The dust bin of a robot vacuum slides in from the tail and hangs under the deck. Its lid covers the filter and passes clean air to two blowers.

Datum: the robot's axis at floor level, y to the tail; the two sides are symmetrical.

- Bin outline: (60.5, 65), (60.5, 80), (102.5, 137.5), closed by radius 171.2. A latch tower, 41 wide inside, begins at y 161.
- The lid closes onto a seal at z 53.5, from which a soft band stands up 2.5, set 1.3 in from the outline. Deck ribs begin at z 69, but the bin slides in under the rim of the shell's tail, at z 66.5.
- Hinge: 2 mm pins at y 62.2, z 52, between forks at x 47 and 52. The lid folds right back.
- Catches on the slanted sides, 56 from the front corner: 5.4 wide, 1 proud, underside at z 43.
- Blower seals on the same sides, 25 from that corner: openings 35 × 8.5 round z 58.
- Rails: feet at x 50 to 54, z 62.3 to 63.9, y 64 to 140, hung from webs at x 53 to 54.6.
- Filter: 79 × 56 round y 101, top at z 59.3; it must stay down.
- Suction 2,000 Pa. Opened by hand; 200,000 a year.

Suction presses on some 145 cm², which makes 29 N, and the catches are bent at every emptying. Polycarbonate takes both and can be clear, so the owner sees the filter. The walls are 1.7 mm and the top is at z 66.

Each catch is a strap, 11 mm wide, with a window that snaps over the wedge. It bends 0.6 mm over 10.5 mm of free length at 1.4 mm thickness, a strain of 1.5 × 1.4 × 0.6/10.5² = 1.1 %. A lip at its foot gives the finger a hold. The strap's inner face is stretched, and a sharp corner where it meets the lid's rim would at least double this strain; polycarbonate that is bent often cracks from such a notch. So the corner has a radius of 0.5 mm, which keeps the peak to some 1.3 times the plain strain, about 1.5 %. The radius is sunk into the rim as a groove, because a fillet under the rim would press on the seal. Beside the groove, 0.95 mm of the wall still stands on the seal.

The blower openings run down to the lid's rim, so they need no side cores. Under the top, 5 mm stay free over the filter for the air to spread, and four short ribs hold the filter down.

Two grooves in the top take the rails, with flared mouths to find them. At the front a lip over each groove rides on the rail's foot with 0.1 mm of play, so the bin's nose can't sag.

CAD program (CadQuery, mm):

```python
"""Bin lid."""

import math
import cadquery as cq

THIN = 1.5
GAP = 0.3
DRAFT = 0.6  # on walls
BIN_FRONT_Y, BIN_PLAN = 65, ((60.5, 65), (60.5, 80), (102.5, 137.5))
BIN_R = 171.2
BIN_SEAM_Z = 52
BIN_TOP_Z = 66
BIN_WALL = 1.7
BIN_LID_Z = BIN_SEAM_Z + THIN
FILTER, FILTER_Y, FILTER_H, FILTER_SEAT_Z, MESH_T, PREFILTER_T = (79, 56), 101, 8, 48, 0.3, 3
FILTER_Z = FILTER_SEAT_Z + MESH_T + PREFILTER_T
HINGE_Y = 62.2
HINGE_X = (44, 47, 52, 55)
HINGE_R = 2.5
HINGE_PIN = (2, 12)
STRAP_AT, STRAP_W, STRAP_Z, STRAP_CATCH_Z = 56, (11, 6), (38.5, 57), 43  # along the slanted side; its width, and its window's
STRAP_ROOT_R = 0.5
RAIL_X, RAIL_Y, RAIL_Z, RAIL_LIP = (50, 54.5), (64, 140), (62.3, 63.9), 30
TOWER = 41
TOWER_Y = 161
PORT, PORT_Z = (35, 8.5), 58
TURBINE_AT = (108, 76)


def polar(r, angle, centre=(0, 0)):
    return centre[0] + r * math.cos(math.radians(angle)), centre[1] + r * math.sin(math.radians(angle))


def whole(half):
    """The left half of an outline, closed by its mirror image."""
    return [*half, *((-x, y) for x, y in reversed(half))]


def grown(points, by):
    """An anticlockwise polygon with each side moved outward."""
    out = []
    for a, b, c in zip([points[-1], *points], points, [*points[1:], points[0]]):
        m, n = (cq.Vector(q[1] - p[1], p[0] - q[0], 0).normalized() for p, q in ((a, b), (b, c)))
        shift = (m + n) * (by / (1 + m.dot(n)))
        out.append((b[0] + shift.x, b[1] + shift.y))
    return out


def oblong(width, length, at=(0, 0)):
    """The corners of a rectangle, anticlockwise."""
    (x, y), w, h = at, width / 2, length / 2
    return [(x - w, y - h), (x + w, y - h), (x + w, y + h), (x - w, y + h)]


def taut_band(workplane, circles):
    """The outline that a taut band takes, anticlockwise round the circles (x, y, r)."""
    normals = [math.degrees(math.atan2(b[1] - a[1], b[0] - a[0]) - math.acos((a[2] - b[2]) / math.dist(a[:2], b[:2]))) for a, b in zip(circles, [*circles[1:], circles[0]])]
    band = workplane.moveTo(*polar(circles[0][2], normals[-1], circles[0]))
    for k, (x, y, r) in enumerate(circles):
        following = circles[(k + 1) % len(circles)]
        middle = normals[k - 1] + (normals[k] - normals[k - 1]) % 360 / 2
        band = band.threePointArc(polar(r, middle, (x, y)), polar(r, normals[k], (x, y)))
        band = band.lineTo(*polar(following[2], normals[k], following))
    return band.close()


def drafted(points, z0, z1, draft=DRAFT):
    """The anticlockwise polygon at level z0, run to z1 and narrowing on its way; a negative draft widens it."""
    tip = grown(points, -abs(z1 - z0) * math.tan(math.radians(draft)))
    start = [cq.Vector(x, y, z0) for x, y in points]
    end = [cq.Vector(x, y, z1) for x, y in tip]
    sides = [[start[k - 1], start[k], end[k], end[k - 1]] for k in range(len(points))]
    faces = [cq.Face.makeFromWires(cq.Wire.makePolygon(corners, close=True)) for corners in (start, end, *sides)]
    return cq.Workplane(obj=cq.Solid.makeSolid(cq.Shell.makeShell(faces)))


def bin_plan(by=0):
    """The bin in plan, with its slanted sides run on past the rim."""
    a, b, c = BIN_PLAN
    return grown(whole([a, b, (2 * c[0] - b[0], 2 * c[1] - b[1])]), by)


SLANT = math.degrees(math.atan2(BIN_PLAN[2][1] - BIN_PLAN[1][1], BIN_PLAN[2][0] - BIN_PLAN[1][0]))
OUTWARD = polar(1, SLANT - 90)
DUCT_REACH = (TURBINE_AT[0] - BIN_PLAN[1][0]) * OUTWARD[0] + (TURBINE_AT[1] - BIN_PLAN[1][1]) * OUTWARD[1]  # from a turbine's axis to the bin


def at_strap(shape):
    """On the bin's slanted side, where the lid's strap is; its -y points away from the bin."""
    x, y = polar(STRAP_AT, SLANT, BIN_PLAN[1])
    return shape.rotate((0, 0, 0), (0, 0, 1), SLANT).translate((x, y, 0))


def both_sides(shape):
    """The left feature and its twin on the right."""
    return shape.mirror("YZ", union=True)


def bin_body(by, z1):
    """The bin's outline, grown by so much, from the lid's underside up to z1."""
    height, r = z1 - BIN_LID_Z, BIN_R + by
    rim = cq.Solid.makeCone(r, r - height * math.tan(math.radians(DRAFT)), height, pnt=cq.Vector(0, 0, BIN_LID_Z))
    return drafted(bin_plan(by), BIN_LID_Z, z1).intersect(cq.Workplane(obj=rim))


def tower(by):
    """The latch's tower in the bin's tail, grown by so much from its inside."""
    return drafted(oblong(TOWER + 2 * by, 30, (0, TOWER_Y - by + 15)), BIN_LID_Z, BIN_TOP_Z, -DRAFT)


def knuckle(x0, x1, *circles):
    """Part of the lid's hinge between two x: a band round the pin and further circles (y, z, r), which is clear of the bin."""
    lug = taut_band(cq.Workplane("YZ", origin=(x0, 0, 0)), [(HINGE_Y, BIN_SEAM_Z, HINGE_R), *circles]).extrude(x1 - x0)
    foot = oblong(x1 - x0, 30, ((x0 + x1) / 2, HINGE_Y))
    lug = lug.intersect(drafted(foot, BIN_SEAM_Z, STRAP_Z[0]).union(drafted(foot, BIN_SEAM_Z, BIN_TOP_Z)))
    clear = (
        cq.Workplane("XY")
        .box(200, FILTER_Y - BIN_FRONT_Y + GAP, BIN_LID_Z - STRAP_Z[0], centered=(True, False, False))
        .translate((0, BIN_FRONT_Y - GAP, STRAP_Z[0]))
    )
    return lug.cut(clear)


def port(reach=4):
    duct = drafted(oblong(PORT[0], 2 * reach, (0, -DUCT_REACH)), BIN_LID_Z - 1, PORT_Z + PORT[1] / 2)
    return duct.rotate((0, 0, 0), (0, 0, 1), SLANT + 180).translate((*TURBINE_AT, 0))


def rail_groove(by=0):
    """In the lid's top, with a flared mouth."""
    inner, outer, mouth = RAIL_X[0] - 0.3, RAIL_X[1] + 0.3, BIN_FRONT_Y - 1
    outline = [(inner - 2, mouth), (outer + 2, mouth), (outer, mouth + 5), (outer, RAIL_Y[1] + 1), (inner, RAIL_Y[1] + 1), (inner, mouth + 5)]
    return drafted(grown(outline, by), RAIL_Z[0] - 0.2 - by, BIN_TOP_Z + 1, -DRAFT)


def rail_lip():
    """Over the front of a groove; it lies on the rail's foot."""
    under, root, edge = RAIL_Z[1] + 0.1, RAIL_X[0] - 1, RAIL_X[1] - THIN - 0.3
    return (
        cq.Workplane("YZ", origin=(root, 0, 0))
        .polyline([(BIN_FRONT_Y + 4, under + 1.2), (BIN_FRONT_Y + 8, under + 0.25), (BIN_FRONT_Y + 4 + RAIL_LIP, under), (BIN_FRONT_Y + 4 + RAIL_LIP, BIN_TOP_Z), (BIN_FRONT_Y + 4, BIN_TOP_Z)])
        .close()
        .extrude(edge - root)
    )


STRAP_INSIDE = [(1.3, STRAP_Z[0]), (0.45, STRAP_Z[0] + 1.5), (0.25, BIN_LID_Z)]  # (outward, z) up a strap's inner face


def strap():
    """A strap with a finger lip and a window, narrowing upward."""
    low, top = STRAP_Z
    profile = [(-0.8, top), (1.6, top), (1.9, low + 2), (3.6, low + 1.5), (3.6, low), *STRAP_INSIDE, (-0.8, BIN_LID_Z)]
    window = drafted(oblong(STRAP_W[1], 8, (0, -3.5)), STRAP_CATCH_Z - 0.1, BIN_TOP_Z, -DRAFT)
    return at_strap(
        cq.Workplane("YZ")
        .polyline([(-v, z) for v, z in profile])
        .close()
        .extrude(STRAP_W[0], both=True)
        .intersect(drafted(oblong(STRAP_W[0], 20), low, BIN_TOP_Z))
        .cut(window)
    )


def strap_root():
    """A groove in the lid's rim that rounds the root of a strap's inner face, clear of the seal."""
    place = (-STRAP_W[0] / 2, STRAP_ROOT_R - STRAP_INSIDE[-1][0], BIN_LID_Z)
    return at_strap(cq.Workplane("YZ", origin=place).circle(STRAP_ROOT_R).extrude(STRAP_W[0]))


cavity = (
    bin_body(-BIN_WALL, BIN_TOP_Z - BIN_WALL)
    .cut(tower(2 * BIN_WALL + 0.2))
    .cut(both_sides(rail_groove(THIN)))
)
lid = (
    bin_body(0, BIN_TOP_Z)
    .cut(cavity)
    .cut(tower(BIN_WALL))
    .cut(both_sides(port()))
    .cut(both_sides(rail_groove()))
)

# Lips for the rails, the hinge's knuckles, and straps with a finger lip
pin_hole = (
    cq.Workplane("YZ", origin=(HINGE_X[0], HINGE_Y, BIN_SEAM_Z))
    .circle((HINGE_PIN[0] + 0.2) / 2)
    .extrude(HINGE_X[-1] - HINGE_X[0])
)
hinge = knuckle(HINGE_X[1] + 0.2, HINGE_X[2] - 0.2, (BIN_FRONT_Y + 0.3, BIN_LID_Z + 0.6, 0.5), (BIN_FRONT_Y + 0.7, BIN_LID_Z + 4, 0.5))
lid = (
    lid.union(both_sides(rail_lip()))
    .union(both_sides(hinge))
    .cut(both_sides(pin_hole))
    .union(both_sides(strap()))
    .cut(both_sides(strap_root()))
)

# Ribs that keep the filter down
for y in (FILTER_Y - FILTER[1] / 2 + 1, FILTER_Y + FILTER[1] / 2 - 1):
    lid = lid.union(both_sides(drafted(oblong(THIN, 6, (20, y)), BIN_TOP_Z - 1, FILTER_Z + FILTER_H)))

result = lid
```
